Each foot of a walking toy hangs on two pins: one joins it to the leg, one to the link that keeps it level.

Datum: the seat for the pin's outer end, positive into the foot (mm).

- Near cheek of the foot, ABS: 0 to 1.8, hole 2.47.
- Moving eye of leg or link, plastic: 2.1 to 10.9, bore at least 2.65. It rocks 8.1° each way, about once a second.
- Far cheek, ABS: 11.2 to 12.5, hole 2.47. Beyond it the foot is clear up to 19.
- Outside the seat, the access hole is 4.4 across.
- The pin must stay still in the foot, go in from one side with one push, and never work loose, as it is a small part.
- A child may pull the foot with 90 N.
- Hidden, indoors, dry; four in each toy, 400,000 a year.

At 400,000 a year the pin should come off a header in one blow, so it is a straight shank with a head, in soft cold-heading steel with nickel plating.

The shank is 2.5 mm. That is 0.03 mm over the holes in the foot, about what thin ABS bears without cracking, and 0.15 mm under the moving bore. So little interference won't hold for years, and with a plain shank the pin may work loose. So the shank has a straight knurl just under the head, where it sits in the near cheek. It is rolled on after heading, from 0.3 to 1.6 mm under the head and 2.6 mm over its 24 crests. That is 0.13 mm over the hole, and the knurl ends before the moving eye. The grooves between the crests sink to 2.4 mm and leave room for some of the plastic that the crests push aside, so the knurl spreads the thin ABS less than a plain 2.6 mm shank would. It may still spread it more than the 2.5 mm shank does, and whether the near cheek bears that without cracking is to be tested.

The head is 4 mm across and 1.2 mm high. It passes the 4.4 mm access hole and stops on the seat, which sets the depth.

At 14 mm the pin stands 1.5 mm beyond the far cheek, so its chamfered end doesn't count as bearing length. Under 90 N along the leg it bends between the cheeks with about 147 N mm, or 147/1.53 = 96 MPa, which soft steel carries easily. A sideways pull also twists it in the eye, and is to be tested.

CAD program (CadQuery, mm):

```python
"""Ankle pin. Z = 0 is the seat under the head; the shank runs toward -Z, so depths into the foot are negative here."""

import math

import cadquery as cq

ANKLE_PIN_D = 2.5
ANKLE_PIN_L = 14
ANKLE_HEAD = (4, 1.2)
KNURL = (0.3, 1.6)  # from and to, under the head: within the near cheek
KNURL_D, KNURL_CRESTS = (2.6, 2.4), 24  # over the crests and in the grooves


def ankle_pin_profile():
    r, (head, high) = ANKLE_PIN_D / 2, ANKLE_HEAD
    return [
        (0, -ANKLE_PIN_L), (r - 0.3, -ANKLE_PIN_L), (r, 0.5 - ANKLE_PIN_L), (r, 0), (head / 2, 0), (head / 2, high - 0.3),
        (head / 2 - 0.3, high), (0, high),
    ]


def knurl():
    """Straight crests and grooves, rolled into the shank after heading."""
    (start, end), turn = KNURL, math.radians(180 / KNURL_CRESTS)
    points = [
        (KNURL_D[k % 2] / 2 * math.cos(k * turn), KNURL_D[k % 2] / 2 * math.sin(k * turn))
        for k in range(2 * KNURL_CRESTS)
    ]
    return cq.Workplane("XY").workplane(offset=-end).polyline(points).close().extrude(end - start)


pin = cq.Workplane("YZ").polyline(ankle_pin_profile()).close().revolve(360, (0, 0), (0, 1))

# the knurl takes the place of the plain shank
plain = cq.Workplane("XY").workplane(offset=-KNURL[1]).circle(2).circle(1).extrude(KNURL[1] - KNURL[0])
result = pin.cut(plain).union(knurl())
```
